Inside a robotic thumb, a sliding nut bends the thumb by pushing against two fixed horns at its root. One link on each side carries the push.

- Distance between the two pins: 12.5 mm.
- At the nut: a 2 mm hardened pin passes through the nut and both links. It turns in the nut, and the links must keep it from wandering out.
- At the horn: the link turns on a fixed 3 mm pin, between two leaves 1.3 mm apart. The slot's floor lies 2.7 mm from that pin's centre, along the link when the thumb is folded.
- Push: 190 N per link at the motor's current limit, greased.
- 200 links a year.

The slot decides the thickness: 1.2 mm leaves 0.05 mm on each side, so the leaves guide the link and it cannot tilt on its pin.

At 190 N the 3 mm pin bears on 190 / (3 × 1.2) = 53 MPa, which suits greased, tempered steel. I cut the link from 42CrMo4 strip by laser and ream both holes, because a laser's edge is too rough to run on.

The holes differ on purpose. The one at the horn is 3.02 mm and turns. The one at the nut is 1.99 mm and grips its pin, so the two links hold the pin in place without clips.

The outline is two round ends, 2.5 and 2.2 mm in radius, joined by straight flanks. The larger end clears the slot's floor by 0.2 mm. A waist would save almost nothing on so short a piece, and the full width keeps the stress under the push below 40 MPa.

CAD program (CadQuery, mm):

```python
"""Bending link."""

import math
import cadquery as cq


def polar(radius, angle, about=(0, 0)):
    return about[0] + radius * math.cos(math.radians(angle)), about[1] + radius * math.sin(math.radians(angle))


PIN = 2
RUN = 0.02  # a hole that turns on a pin is reamed so much larger
PRESS = 0.01  # and one that grips a pin so much smaller: with the pin's own oversize, as much as the thinnest eye bears
LINK_EYE = 2.2
THUMB_LINK_T = 1.2
BENDING_LINK_L = 12.5
HORN_PIN = 3
HORN_EYE = 2.5

horn = (BENDING_LINK_L, 0)
tangent = 90 + math.degrees(math.asin((HORN_EYE - LINK_EYE) / BENDING_LINK_L))

link = (
    cq.Workplane("XY")
    .moveTo(*polar(LINK_EYE, -tangent))
    .lineTo(*polar(HORN_EYE, -tangent, horn))
    .threePointArc((BENDING_LINK_L + HORN_EYE, 0), polar(HORN_EYE, tangent, horn))
    .lineTo(*polar(LINK_EYE, tangent))
    .threePointArc((-LINK_EYE, 0), polar(LINK_EYE, -tangent))
    .close()
    .extrude(THUMB_LINK_T / 2, both=True)
)

link = link.faces(">Z").workplane(origin=(0, 0, 0)).pushPoints([(0, 0)]).hole(PIN - PRESS)
link = link.faces(">Z").workplane(origin=(0, 0, 0)).pushPoints([horn]).hole(HORN_PIN + RUN)

result = link
```
